Two guide blocks on one upright rail must act as a single slide. This part joins them and carries the slide plate. The datum is the blocks' top plane, midway between them; x runs up the rail and y outward from its centre.

- Blocks: centres at x = ±105; 70 mm wide, steel bodies 114 long. Each has six M8 threads, 12 mm deep, at y = ±25 and at 0 and ±36 mm from its centre.
- Slide plate: M12 screws at y = 24, x = ±35, ±87 and ±163, reaching 20 mm in; 10 mm dowels at y = 24, x = ±123, also 20 mm in. The dowel holes are reamed through the plate into this part at assembly, once the slide runs freely.
- Each block may pull with 29 kN off the rail and push outward with 20 kN.
- Room: x ±177, y from -38 to 50, and at most 30 mm between blocks and plate.
- The two blocks must run without binding.
- Dusty hall; 60 a year.

Binding comes from seats that aren't in one plane, so both blocks bear on one face, milled in one set-up from S235 flat bar. The part is 350 x 80 mm and 25 thick, or 31 at its lip.

Screw friction alone shouldn't hold the 20 kN outward push. I leave a lip along the outer edge, 10 mm wide and 6 high, and the blocks lie against it. Over one block's 114 mm the pressure is 20,000 / (114 x 6) = 29 MPa. The lip is cut with the seat, so it also lines the blocks up.

The twelve M8 heads are sunk 10 mm from the plate's side, which leaves 15 mm under them and lets the plate lie flat. The M12 threads and dowel holes fall between these counterbores, with at least 4.5 mm of steel left. At 25 mm thick, the part gives the M12 screws and the dowels their full 20 mm.

The dowel holes are drawn at their finished 10 mm, but the part comes to assembly with them drilled to only 8. The plate can shift 0.75 mm on its M12 screws in 13.5 mm holes, and 4 + 0.75 = 4.75 mm still lies within the finished radius of 5. So they clean up all round when they are drilled out and reamed through the plate.

CAD program (CadQuery, mm):

```python
"""Slide cheek. Joins two guide blocks, which lie against its lip; x runs up the column, y outward from the rail. Both its faces are milled."""

import cadquery as cq

CLEAR = {3: 3.4, 4: 4.5, 5: 5.5, 6: 6.6, 8: 9, 10: 11, 12: 13.5, 20: 22}  # ISO 273 medium
COUNTERBORE = {3: 6, 4: 8, 5: 10, 6: 11, 8: 15, 10: 18, 12: 20, 20: 33}
GUIDE_Y = 100
RUNNER_W = 70
RUNNER_PITCH = 210
RUNNER_SCREWS = [(x, y) for x in (-36, 0, 36) for y in (-25, 25)]
SLIDE_H = 350
CHEEK_W = 80
CHEEK_T = 25
SLIDE_SCREW_Y, SLIDE_SCREW_ZS = 124, (-163, -87, -35, 35, 87, 163)
CHEEK_LIP, CHEEK_DOWEL, CHEEK_DOWEL_ZS = 6, (10, 40), (-123, 123)

CHEEK_SCREWS = [(z + x, y) for z in (-RUNNER_PITCH / 2, RUNNER_PITCH / 2) for x, y in RUNNER_SCREWS]

lip = (
    cq.Workplane("XY", origin=(0, RUNNER_W / 2, -CHEEK_LIP))
    .box(SLIDE_H, CHEEK_W - RUNNER_W, CHEEK_LIP, centered=(True, False, False))
)

cheek = (
    cq.Workplane("XY", origin=(0, -RUNNER_W / 2, 0))
    .box(SLIDE_H, CHEEK_W, CHEEK_T, centered=(True, False, False))
    .union(lip)
    .faces(">Z")
    .workplane(origin=(0, 0, CHEEK_T))
    .tag("top")
    .pushPoints([(z, SLIDE_SCREW_Y - GUIDE_Y) for z in CHEEK_DOWEL_ZS])
    .hole(CHEEK_DOWEL[0])  # finished size: drilled to 8 first, and reamed at assembly
    .workplaneFromTagged("top")
    .pushPoints(CHEEK_SCREWS)
    .cboreHole(CLEAR[8], COUNTERBORE[8], 10)
    .workplaneFromTagged("top")
    .pushPoints([(z, SLIDE_SCREW_Y - GUIDE_Y) for z in SLIDE_SCREW_ZS])
    .hole(12)
)

result = cheek
```
